Front cover of a four-wheeled amphibious crawler. It shields the steering gear, holds flotation foam and carries a light bar of about 0.15 kg. Datum: x from the centreline, y aft from the front axle, z from the ground.

- Fixes to a flat wall at y 62 by M3 screws driven from behind, at (x ±47, z 108.5) and (±44, 70).
- The light bar's foot stands on top at z 116: two M3 screws at (±11, y 10), cable at (0, 1).
- Front tyres are 105 x 40 mm, with axle height 52.5. They swing 30 degrees each way about upright pins at x ±70; each tyre's middle lies 26 mm outside its pin. Their shoulders are rounded: they are 40 mm wide up to 87.5 mm diameter, 36 mm at 95 and 29 mm at 100.5.
- The pins' housings reach z 72, within 9 mm of the axle line in y, and pass out sideways.
- May not reach ahead of the tyres (y -52.5).
- The steering gear inside reaches forward to y -45 and up to z 104.
- Need not be watertight. 150 a year.

This is a light shell, so I fold it from one piece of 0.91 mm 5052 and coat it. It is 140 mm wide at the top and reaches y -47, behind the tyres' front.

The steered tyres shape the sides. The front plate narrows to 98 mm at the bottom, z 56. If the cheeks followed its edges, a tyre at full lock would have no gap at about z 80. They lean in 3 mm more at the bottom, which gives just under 2 mm. Arches from y -30 to 46, 30 mm high along the cheek, let the axle ends out.

Toward the wall the top turns down into a flange to z 103, and each cheek ends in a small tab. They hold the four 4.2 mm holes for clinch nuts, so the screws can come from behind.

The model, in FreeCAD:

```python
"""Nose. Top, front plate, two sloping cheeks with wheel arches, and a flange and two tabs against the bulkhead."""

import math
import FreeCAD as App
import Part
from FreeCAD import Vector

Y = Vector(0, 1, 0)
Z = Vector(0, 0, 1)
SIDES = (1, -1)  # left, right
CLEAR = {2: 2.4, 2.5: 2.9, 3: 3.4, 4: 4.5, 5: 5.5}
CLINCH_HOLE = {2.5: 4.2, 3: 4.2, 4: 5.4}
SHEET = 0.91
BEND_R = 1.5
BUSH_D = 5  # hole for a cable bush
HULL_Y = (62, 298)
BULKHEAD_W = 112
COVER_SCREWS = [(47, 108.5), (44, 70)]
NOSE_Y, NOSE_Z, NOSE_W = -47, (56, 116), (98, 140)
NOSE_ARCH = (-30, 46, 30)
NOSE_FLANGE_Z = 103
NOSE_TAB = (22, 10)
NOSE_TUCK = 3  # the cheeks lean in behind the front plate by so much, and clear the tyres at full lock
FOOT_SCREW = (11, 10)
LAMP_CABLE_Y = 1


def outline(points):
    """A polygon; a third number rounds that corner."""
    corners = []
    for i, (x, y, *radius) in enumerate(points):
        corner = Vector(x, y, 0)
        if not radius:
            corners.append([corner])
            continue
        r = radius[0]
        back = (Vector(*points[i - 1][:2]) - corner).normalize()
        ahead = (Vector(*points[(i + 1) % len(points)][:2]) - corner).normalize()
        half_angle = back.getAngle(ahead) / 2
        reach = r / math.tan(half_angle)
        middle = corner + (back + ahead).normalize() * (r / math.sin(half_angle) - r)
        corners.append([corner + back * reach, middle, corner + ahead * reach])
    edges = []
    for a, b in zip(corners, corners[1:] + corners[:1]):
        if len(a) == 3:
            edges.append(Part.Arc(*a).toShape())
        edges.append(Part.LineSegment(a[-1], b[0]).toShape())
    return Part.Face(Part.Wire(edges))


def oblong(xs, ys):
    return outline([(xs[0], ys[0]), (xs[1], ys[0]), (xs[1], ys[1]), (xs[0], ys[1])])


def both(half):
    return (-half, half)


def frame(origin, x_dir, z_dir):
    return App.Placement(origin, App.Rotation(x_dir, z_dir.cross(x_dir), z_dir, "ZXY"))


def slab(plane, sketch, thickness):
    return sketch.extrude(Z * thickness).transformed(plane.toMatrix())


def fold(plane, a, b, angle, thickness, radius):
    """Bends a sheet along its edge a to b, toward the plane's Z if the angle is positive. Gives the bend and the flange's plane: origin at a, X along the edge, Y outward."""
    start, end = plane.multVec(Vector(*a)), plane.multVec(Vector(*b))
    x_dir, z_dir = (end - start).normalize(), plane.Rotation.multVec(Z)
    hinge = start + z_dir * (thickness + radius if angle > 0 else -radius)
    axis = x_dir * math.copysign(1, angle)
    section = oblong((0, (end - start).Length), (0, thickness))
    section = section.transformed(frame(start, x_dir, x_dir.cross(z_dir)).toMatrix())
    bend = section.revolve(hinge, axis, abs(angle))
    swing = App.Rotation(axis, abs(angle))
    return bend, frame(hinge + swing.multVec(start - hinge), x_dir, swing.multVec(z_dir))


def pierce(d, points, along, depth):
    return [Part.makeCylinder(d / 2, depth, Vector(*at), along) for at in points]


outer, high, lean = BEND_R + SHEET, NOSE_Z[1] - NOSE_Z[0], (NOSE_W[1] - NOSE_W[0]) / 2
angle = 90 + math.degrees(math.atan2(lean + NOSE_TUCK, high))
setback = outer * math.tan(math.radians(angle / 2))
half, ys, cheek = NOSE_W[1] / 2 - setback, (NOSE_Y + outer, HULL_Y[0] - outer), math.hypot(lean + NOSE_TUCK, high) - setback

top = App.Placement(Vector(0, 0, NOSE_Z[1] - SHEET), App.Rotation())
nose = slab(top, oblong(both(half), ys), SHEET)
bend, front = fold(top, (half, ys[0]), (-half, ys[0]), -90, SHEET, BEND_R)
wide = NOSE_W[1] / 2 - lean * (outer + 0.5) / high
plate = outline([(0, 0), (2 * half, 0), (half + wide, 0.5), (half + NOSE_W[0] / 2, high - outer, 2), (half - NOSE_W[0] / 2, high - outer, 2), (half - wide, 0.5)])
pieces = [bend, slab(front, plate, SHEET)]

for s in SIDES:
    first, last = ys[::-s]
    bend, side = fold(top, (s * half, first), (s * half, last), -angle, SHEET, BEND_R)
    arch, tab, rear = cheek - NOSE_ARCH[2], (cheek - NOSE_TAB[0], cheek), (ys[1] - ys[0]) * (s < 0)
    edge = [(ys[0], 0), (NOSE_Y + SHEET + 0.2, 1), (NOSE_Y + SHEET + 0.2, cheek), (NOSE_ARCH[0] + 8, cheek, 2), (NOSE_ARCH[0], arch, 8), (NOSE_ARCH[1], arch, 8),
            (NOSE_ARCH[1], cheek, 2), (ys[1], cheek), (ys[1], tab[0] - 2), (HULL_Y[0] - 0.2, tab[0] - 2), (HULL_Y[0] - 0.2, 1), (ys[1], 0)]
    pieces += [bend, slab(side, outline([(s * (first - y), *rest) for y, *rest in edge]), SHEET)]
    bend, lug = fold(side, (rear, tab[::s][0]), (rear, tab[::s][1]), -90, SHEET, BEND_R)
    pieces += [bend, slab(lug, outline([(0, 0), (NOSE_TAB[0], 0), (*NOSE_TAB, 3), (0, NOSE_TAB[1], 3)]), SHEET)]

bend, flange = fold(top, (-BULKHEAD_W / 2, ys[1]), (BULKHEAD_W / 2, ys[1]), -90, SHEET, BEND_R)
drop = NOSE_Z[1] - outer - NOSE_FLANGE_Z
pieces += [bend, slab(flange, outline([(0, 0), (BULKHEAD_W, 0), (BULKHEAD_W, drop, 2), (0, drop, 2)]), SHEET)]
nose = nose.multiFuse(pieces).removeSplitter()

holes = pierce(CLINCH_HOLE[3], [(s * x, HULL_Y[0], z) for x, z in COVER_SCREWS for s in SIDES], -Y, SHEET)
holes += pierce(CLEAR[3], [(s * FOOT_SCREW[0], FOOT_SCREW[1], NOSE_Z[1]) for s in SIDES], -Z, SHEET)
holes += pierce(BUSH_D, [(0, LAMP_CABLE_Y, NOSE_Z[1])], -Z, SHEET)

result = nose.cut(holes).removeSplitter()
Part.show(result)
```
